A small quadcopter carries its battery underneath and lands on it. This part holds the battery to the craft. Datum: craft centre, on this part's top face; y rearward, mm.

- It hangs from six M3 hexagon standoffs, 5.5 across flats, at (±14, −37), (±14, −7.8) and (±14, 37.5).
- The battery, 34 wide, 60 long and 69 g, lies below on a foam pad, from y −31 to 29. Nothing hard may press into it.
- A strap 20 wide and 1.5 thick, centred at y 5.5, passes over the top face and round the battery. It must not creep along.
- Two 3.1 mm battery leads are tied down behind y 43, near x −11, with a tie 2.5 wide and 1 thick.
- The battery pulls with 2.2 N in hard turns. On landing, a 300 g craft comes down on it.
- Five a year, used outdoors.

The loads are small and spread, so a flat ASA plate of 36 × 83.5 × 2.6 mm does, printed flat and solid.

The two middle screws lie over the battery, so their heads must be sunk. A 6.8 mm countersink is 1.7 mm deep and leaves 0.9 mm of the plate above the head's cone. At x ±14 its rim would come close to the edge, so round ears of 5 mm radius widen the plate there. The four end screws lie clear of the battery and keep plain holes.

The middle standoffs stop the strap at its front edge. A rib 1.6 mm high stops it at the rear, with 0.3 mm play.

At the tail a tab 10 mm wide carries a 3.6 × 1.6 mm slot. The tie passes through the slot and round the 6.4 mm bar behind it, which is wide enough for both leads side by side.

The part in CadQuery (millimetres):

```python
"""Lower plate. z = 0 is its underside, toward the battery; the brief's datum, the top face, is at z = 2.6."""

import cadquery as cq

UP = (True, True, False)
SIDES = (-1, 1)
LEAD_IN, PLAY = 0.3, 0.3  # play a side where a bought part lies in a printed one
TUNNEL_L = 3.6
M3_CLEAR = 3.4
M3_SINK = 6.8
POST_X, POST_YS = 14, (-37, -7.8, 37.5)
POSTS = [(side * POST_X, y) for y in POST_YS for side in SIDES]
MIDDLE_POSTS, END_POSTS = POSTS[2:4], POSTS[:2] + POSTS[4:]
LOWER_W, LOWER_T, LOWER_R = 36, 2.6, 4
EAR_R = 5  # round the countersinks
LOWER_FRONT, LOWER_REAR = -40.5, 43
TAB_X, TAB_W, TAB_BAR, TAB_SLOT, TAB_R = -11, 10, 6.4, 1.6, 1.5  # the battery's leads are tied down under this tab
STRAP_W = 20
STRAP_Y = 5.5
STRAP_RIB_W, STRAP_RIB_L, STRAP_RIB_H = 26, 2, 1.6  # the strap lies between it and the middle standoffs

ears = cq.Workplane("XY").pushPoints(MIDDLE_POSTS).circle(EAR_R).extrude(LOWER_T)
tab = (
    cq.Workplane("XY", origin=(TAB_X, LOWER_REAR, 0))
    .box(TAB_W, 2 * (TAB_SLOT + TAB_BAR), LOWER_T, centered=UP)
    .edges("|Z")
    .fillet(TAB_R)
)
slot = cq.Workplane("XY", origin=(TAB_X, LOWER_REAR, 0)).box(
    TUNNEL_L, TAB_SLOT, LOWER_T, centered=(True, False, False)
)
strap_rib = cq.Workplane(
    "XY", origin=(0, STRAP_Y + (STRAP_W + STRAP_RIB_L) / 2 + PLAY, LOWER_T)
).box(STRAP_RIB_W, STRAP_RIB_L, STRAP_RIB_H, centered=UP)

plate = (
    cq.Workplane("XY", origin=(0, (LOWER_FRONT + LOWER_REAR) / 2, 0))
    .box(LOWER_W, LOWER_REAR - LOWER_FRONT, LOWER_T, centered=UP)
    .edges("|Z")
    .fillet(LOWER_R)
    .union(ears)
    .union(tab)
    .cut(slot)
    .union(strap_rib)
)

# seen from below, y runs the other way
plate = (
    plate.faces("<Z")
    .workplane(origin=(0, 0, 0))
    .pushPoints([(x, -y) for x, y in END_POSTS])
    .cskHole(M3_CLEAR, M3_CLEAR + 2 * LEAD_IN, 90)
)
plate = (
    plate.faces("<Z")
    .workplane(origin=(0, 0, 0))
    .pushPoints([(x, -y) for x, y in MIDDLE_POSTS])
    .cskHole(M3_CLEAR, M3_SINK, 90)  # sunk where the battery lies
)

result = plate
```
